A cable chain stands up from a robot carriage, and this post carries its fixed end. Heights count from the underside of the carriage's 16 mm edge block, whose outer face the post stands against. That face has two M5 threads 8 mm up, seen from outside 5 mm right and 13 mm left of the post's middle. Above the block, on the inner side, a foot block 54 mm wide and 32 mm deep reaches up to 54 mm, with two M5 threads 40 mm apart at 47 mm. The chain is up to 58 mm wide; its end link has two M5 threads, 18 mm apart, at 174 mm, and its first pivot is at 214 mm with 56 mm links. A valve unit hangs outside, up to 34 mm, on the edge block's two screws, which pass through the post. A bracket for a second chain meets the outer face from 140 mm up. Up to fifteen cables and tubes must pass inward through the post. Starts and stops shake about 1.5 kg of chain at 10 m/s². Eight hundred a year.

A channel open toward the carriage suits this: the chain's end and the foot block both sit inside it. I laser cut it from 2.66 mm DC01, fold two cheeks and powder coat it. At 70 mm wide it leaves 64.7 mm inside for the 58 mm chain.

The web runs down over the edge block for two screws, and two more at 47 mm tie it to the foot block. This pair of levels keeps the post upright.

Cables pass through a 50 x 74 mm window from 60 to 134 mm, between the foot block and the outer bracket. A rubber edge strip round the window keeps them off its cut edge. The post rises to 308 mm, so its web backs the chain's first link.

At the window the two 34 mm cheeks do most of the work. With the chain's centre some 600 mm above, 1.5 x 10 x 600 = 9,000 N mm gives 9,000 / (2 x 2.66 x 34² / 6) = 9 MPa.

The web is weaker at 17 mm, where the cheeks end. The chain's centre is some 650 mm above the upper screws, and the two screw levels are 39 mm apart, so the lower ones take 15 x 650 / 39 = 250 N. Bending the bare 53.4 mm web 9 mm above them, that gives 250 x 9 / (53.4 x 2.66² / 6) = 36 MPa, about a quarter of the 140 MPa at which soft DC01 may yield.

CAD program (CadQuery, mm):

```python
"""Chain post."""

import cadquery as cq


def pair(half, middle=0):
    return (middle - half, middle + half)


SHEET = 2.66
CLEAR = {3: 3.4, 4: 4.5, 5: 5.5, 6: 6.6, 8: 9, 12: 13.5}
WINDOW_R = 8
SHOE_T = 16
POST_W, POST_D, POST_TOP, POST_WINDOW = 70, 34, 308, (pair(25), (60, 134))
POST_SCREWS = [(y, SHOE_T / 2) for y in (-5, 13)]
POST_FOOT_TOP = 54
POST_WEB_SCREWS = [(y, POST_FOOT_TOP - 7) for y in pair(20)]
Y_LINK_ROW = 9
END_SCREW = 40
Y_CHAIN_FIXED = 214

half, foot, reach = POST_W / 2 - 2 * SHEET, SHOE_T + 1, POST_D - SHEET

# Side outline of the cheeks; a third value rounds that corner
cheek = [(reach - 16, POST_TOP, 3), (reach, POST_TOP - 60, 20), (reach, foot, 2)]
body = (
    cq.Workplane("XZ")
    .polyline([(-SHEET, foot), (-SHEET, POST_TOP)] + [c[:2] for c in cheek])
    .close()
    .extrude(POST_W / 2, both=True)
)
for x, z, r in cheek:
    body = body.edges(cq.selectors.NearestToPointSelector((x, 0, z))).fillet(r)

# Bends between web and cheeks
body = body.edges("|Z and <X").fillet(2 * SHEET)
inside = (
    cq.Workplane("XY")
    .box(POST_D, POST_W - 2 * SHEET, POST_TOP + 1, centered=(False, True, False))
    .edges("|Z and <X")
    .fillet(SHEET)
)
body = body.cut(inside)

# Foot of the web, below the cheeks
web = cq.Workplane("YZ", origin=(-SHEET, 0, 0))
tongue = (
    web.center(0, foot / 2)
    .rect(2 * (half - 3), foot)
    .extrude(SHEET)
    .edges("|X and <Z")
    .fillet(2)
)
body = body.union(tongue)

# Window
(y0, y1), (z0, z1) = POST_WINDOW
window = (
    cq.Workplane("YZ", origin=(-SHEET, 0, 0))
    .center((y0 + y1) / 2, (z0 + z1) / 2)
    .rect(y1 - y0, z1 - z0)
    .extrude(SHEET)
    .edges("|X")
    .fillet(WINDOW_R)
)

# Screw holes
end_screws = [(y, Y_CHAIN_FIXED - END_SCREW) for y in pair(Y_LINK_ROW)]
holes = (
    cq.Workplane("YZ", origin=(-SHEET, 0, 0))
    .pushPoints(POST_SCREWS + POST_WEB_SCREWS + end_screws)
    .circle(CLEAR[5] / 2)
    .extrude(SHEET)
)

result = body.cut(window).cut(holes)
```
